- Carries a tailstock along a machine base, so that it can be set by hand for screws of different length.
- Datum: front edge of the base.
- Track: flat, 58 mm deep from the datum to a rear shoulder that guides the foot.
- Base threads: five pairs of M5, 19 mm apart along the track, at 13 and 47 mm from the datum. The last pair is 14 mm from the base's right end, where the track is open.
- Setting must be stepless, with generous overlap from one pair to the next.
- An upright, 10 mm thick and 58 mm deep, stands on the foot's right end. It takes M4 screws from below at 8 and 50 mm, and 4 mm dowels at 20 and 38 mm, all in the middle of its thickness.
- Load: 40 N to the right, 81.5 mm above the track.
- Wiped clean of adhesive; 300 a year.

Stepless setting over fixed threads calls for slots. Two of them, each with 38 mm of travel, span two hole pitches, so neighbouring positions overlap by 19 mm.

The foot is milled from 6061 aluminium, 64 mm long and 10 mm thick. That length is the slots with their head recesses, a short wall at each end, and the upright. The screw heads lie in recesses 5.5 mm deep, below the top face, with 4.5 mm of metal under them. At 57.95 mm deep, the foot slides along the shoulder with 0.05 mm to spare.

The clamping force tries to tip the foot over its right end: 40 N x 81.5 mm = 3.3 N m. With the screws at the nearest end of their slots, 18 mm away, the pair must hold 181 N. On the last pair of threads the foot overhangs the base and tips over the base's end instead, 14 mm from the screws, which takes 233 N. Both are little for M5.

The upright's screws are sunk from below, and its dowels sit in reamed through holes.

CAD program (CadQuery, mm):

```python
"""Tail foot."""

import cadquery as cq

CLEARANCE = {3: 3.4, 4: 4.5, 5: 5.5, 6: 6.6}
COUNTERBORE = {3: (6, 3.2), 4: (7.5, 4.4), 5: (9.5, 5.5)}  # diameter, depth
DOWEL_D = 4
BASE_FRONT = 78
TRACK_REAR = 136
TAIL_X = 34
TAIL_T = 10
TAIL_FOOT_L = 64
TAIL_FOOT_T = 10
TAIL_W = TRACK_REAR - BASE_FRONT
TAIL_FOOT_X = TAIL_X + TAIL_T - TAIL_FOOT_L
TAIL_SCREWS, TAIL_DOWELS = (8, 50), (20, 38)  # from the front edge
TAIL_SLOTS = (13, 47)
TAIL_SLOT_X = 7
TAIL_TRAVEL = 38

middle = TAIL_FOOT_L - TAIL_T / 2
slots = [(TAIL_SLOT_X - TAIL_FOOT_X, y) for y in TAIL_SLOTS]
head_d, head_depth = COUNTERBORE[5]

result = (
    cq.Workplane("XY")
    .box(TAIL_FOOT_L, TAIL_W - 0.05, TAIL_FOOT_T, centered=False)
    .faces(">Z")
    .workplane(origin=(0, 0, 0))
    .pushPoints(slots)
    .slot2D(TAIL_TRAVEL + CLEARANCE[5], CLEARANCE[5])
    .cutBlind(-TAIL_FOOT_T)
    .pushPoints(slots)
    .slot2D(TAIL_TRAVEL + head_d, head_d)
    .cutBlind(-head_depth)
    .pushPoints([(middle, y) for y in TAIL_DOWELS])
    .cskHole(DOWEL_D, DOWEL_D + 0.6, 90)
    # the y axis of the underside points to the front
    .faces("<Z")
    .workplane(origin=(0, 0, 0))
    .pushPoints([(middle, -y) for y in TAIL_SCREWS])
    .cboreHole(CLEARANCE[4], *COUNTERBORE[4])
)
```
